The underside of a small outdoor servo has to be closed and made a path for heat from its circuit board. In mm from the finished base, z up and x from the centre toward the lead, the case above is 40×20 with R2 corners, meets the cover at z 2 and has a recess 39×19 up to z 2.8; four M2 screws with heads 3.8 across and 1.3 high enter at 35×15 and must not stand out. The board is 0.8 thick and 16.3 wide, from x −3 to 17.4, with 4.75 cut off its two corners at the lead end. Its underside lies at z 2, with a soft pad 5×15×1.75 under it at x 3.3 that works when squeezed by a fifth; a motor 16 across ends at z 0.8 at x −8.85, and a rubber grommet 5.8 wide rests on the rim at the lead end. Apart from the screws and the pad little loads it, but splashes must stay out; 10,000 are needed a year.

Heat and a thin floor both point to metal: 6061-T6, milled outside first, then hollowed while lying on that face.

The pad sets the floor. 1.75 mm squeezed by a fifth is 1.4 mm, so the floor's upper face is at z 0.6, which also clears the motor by 0.2 mm.

A low spigot rises to z 2.8, set in 0.98 mm from the outside. That leaves 0.48 mm to the recess wall for a 0.6 mm sealing cord, and its top edge slopes at 20° so the cord slides in.

The hollow's corners are cut off diagonally round the screws, leaving 1.1 mm of wall behind the ring gland under each head. The four corners are relieved to z 1.3, so the heads end flush with the base. The shape is the same after half a turn, so the cover can't be fitted the wrong way round.

The part in CadQuery (millimetres):

```python
"""Bottom cover."""

import cadquery as cq

LENGTH = 40
WIDTH = 20
CORNER_R = 2
BOTTOM_JOINT = 2
SEAM = 0.05  # the covers seat on their spigots and leave this hairline
SCREW_X, SCREW_Y = 17.5, 7.5
RELIEF_R = 2
BOTTOM_RELIEF = 1.3
RIM = 0.5
BOTTOM_SEAT = 2.8
GLAND_W = 0.48
RING_LEAD_ANGLE = 20
SPIGOT_LEAD = 0.3
SCREW_GLAND_W = 0.5
SCREW_GLAND_H = 0.3
FLOOR, TRAY_WALL, TRAY_CORNER, TRAY_R = 0.6, 1.6, 21.3, 2.2  # hollow of the bottom cover
M2_CLEAR = 2.2
BOTTOM_SCREW_D = 2
CORNERS = [(sx * SCREW_X, sy * SCREW_Y) for sx, sy in ((1, 1), (-1, 1), (-1, -1), (1, -1))]


def case_outline(inset=0):
    return cq.Sketch().rect(LENGTH - 2 * inset, WIDTH - 2 * inset).vertices().fillet(CORNER_R - inset)


def cut_cornered(half_length, half_width, corner):
    """Corners of a rectangle that is cut off along x + y = corner."""
    right = [(corner - half_width, -half_width), (half_length, half_length - corner), (half_length, corner - half_length), (corner - half_width, half_width)]
    return right + [(-x, -y) for x, y in right]


def tray_outline():
    points = cut_cornered(LENGTH / 2 - TRAY_WALL, WIDTH / 2 - TRAY_WALL, TRAY_CORNER)
    return cq.Sketch().polygon(points + points[:1]).vertices().fillet(TRAY_R)


# The outer face, less the reliefs of its screws
reliefs = (
    cq.Workplane("XY")
    .rarray(2 * (SCREW_X + RELIEF_R), 2 * (SCREW_Y + RELIEF_R), 2, 2)
    .rect(4 * RELIEF_R, 4 * RELIEF_R)
    .extrude(BOTTOM_RELIEF)
    .edges("|Z")
    .fillet(RELIEF_R)
)
cover = cq.Workplane("XY").placeSketch(case_outline()).extrude(BOTTOM_JOINT - SEAM).cut(reliefs)

# Spigot that carries the ring, and the hollow for the board and the motor's cap
spigot = (
    cq.Workplane("XY", origin=(0, 0, BOTTOM_JOINT - SEAM))
    .placeSketch(case_outline(RIM + GLAND_W))
    .extrude(BOTTOM_SEAT - SPIGOT_LEAD - BOTTOM_JOINT + SEAM)
)
# Its end slopes, so that a case ring slides over it
lead_in = (
    cq.Workplane("XY", origin=(0, 0, BOTTOM_SEAT - SPIGOT_LEAD))
    .placeSketch(case_outline(RIM + GLAND_W))
    .extrude(SPIGOT_LEAD, taper=RING_LEAD_ANGLE)
)
tray = cq.Workplane("XY", origin=(0, 0, FLOOR)).placeSketch(tray_outline()).extrude(BOTTOM_SEAT - FLOOR)
cover = cover.union(spigot).union(lead_in).cut(tray)

# Screw holes and their glands
holes = cq.Workplane("XY").pushPoints(CORNERS).circle(M2_CLEAR / 2).extrude(BOTTOM_SEAT)
glands = (
    cq.Workplane("XY")
    .pushPoints(CORNERS)
    .circle(BOTTOM_SCREW_D / 2 + SCREW_GLAND_W)
    .extrude(BOTTOM_RELIEF + SCREW_GLAND_H)
)

result = cover.cut(holes).cut(glands)
```
